A hospital cart's frame has two of these, one between each pair of uprights. They carry the plate by which a robot tows the cart.

The uprights are round steel tubes, 32 mm in diameter, with their axes 694 mm apart. Datum: the middle of the bar's own axis, x towards one upright. The tow plate lies flat against the underside, held by vertical M6 bolts at x = ±141; each bolt runs in a 10 mm steel sleeve through the bar. On one of the two bars a cable in an 8 mm liner also crosses level through the axis at x = 157, 43° off square.

The tow force is 520 N, shared by both bars: 130 N level at each bolt. Frame and bars are painted together, and the cart is washed down. 300 a year; I'd like only one version.

I make it from 32 × 1.5 mm steel tube, which welds to the uprights. At a bolt the bending moment is 130 N × 206 mm = 27 N·m, and the tube's modulus of 1,047 mm³ gives 26 N/mm². The sleeve holes lie on the neutral axis of this level load; the cable hole doesn't, and raises the stress to about 33 N/mm².

The tube is sawn to 680 mm and both ends are notched with a 32 mm hole saw to fit round the uprights. Each end stops 7 mm short of the upright's axis, so the notch's tips stay about as wide as the wall and don't run out to a feather edge that would burn away in welding.

The 10 mm sleeve holes and the slanted 8 mm cable hole are drilled in a jig. The cable passes the nearer sleeve with under 3 mm to spare. Both bars get the cable hole, so there is one part to stock. But in the bar without the cable an empty hole stands open at mid-height: washing water runs in, can't drain from below it, and rusts the tube from inside. So after painting both bars get the 8 mm liner, two to a cart, with sealant round it at both ends. It is 54 mm long, so that on the slant it still stands out of the tube all round, by 1 mm or more. Its bore can stay open where no cable runs, as it leads right through the bar and not into it. The liner is a piece of its own, so the model below shows only its hole.

CAD program (FreeCAD, mm):

```python
"""Crossbar."""

import math
import FreeCAD as App
import Part
from FreeCAD import Vector

TUBE_D = 32
TUBE_WALL = 1.5
LEG_X = 347
COPE = 7
RELEASE_X = 157
RELEASE_SLANT = 43
CRUSH_D = 10
CART_PLATE_HALF = 151
GUIDE_BAR_W = 20
CART_BOLT_X = CART_PLATE_HALF - GUIDE_BAR_W / 2
X = Vector(1, 0, 0)
Z = Vector(0, 0, 1)


def hole(d, centre, way=Z, reach=40):
    """A cylinder that runs by reach to both sides of its centre."""
    return Part.makeCylinder(d / 2, 2 * reach, centre - way * reach, way)


RELEASE_HOLE = 8  # after painting, both bars get a liner here, sealed at both ends
RELEASE_WAY = Vector(math.sin(math.radians(RELEASE_SLANT)), -math.cos(math.radians(RELEASE_SLANT)), 0)

half = LEG_X - COPE
bar = Part.makeCylinder(TUBE_D / 2, 2 * half, Vector(-half, 0, 0), X)
bar = bar.cut(hole(TUBE_D - 2 * TUBE_WALL, Vector(0, 0, 0), X, half))

cope = hole(TUBE_D, Vector(LEG_X, 0, 0))
bar = bar.cut([
    cope,
    cope.rotated(Vector(0, 0, 0), Z, 180),
    hole(CRUSH_D, Vector(-CART_BOLT_X, 0, 0)),
    hole(CRUSH_D, Vector(CART_BOLT_X, 0, 0)),
    hole(RELEASE_HOLE, Vector(RELEASE_X, 0, 0), RELEASE_WAY),
])

result = bar.removeSplitter()
Part.show(result)
```
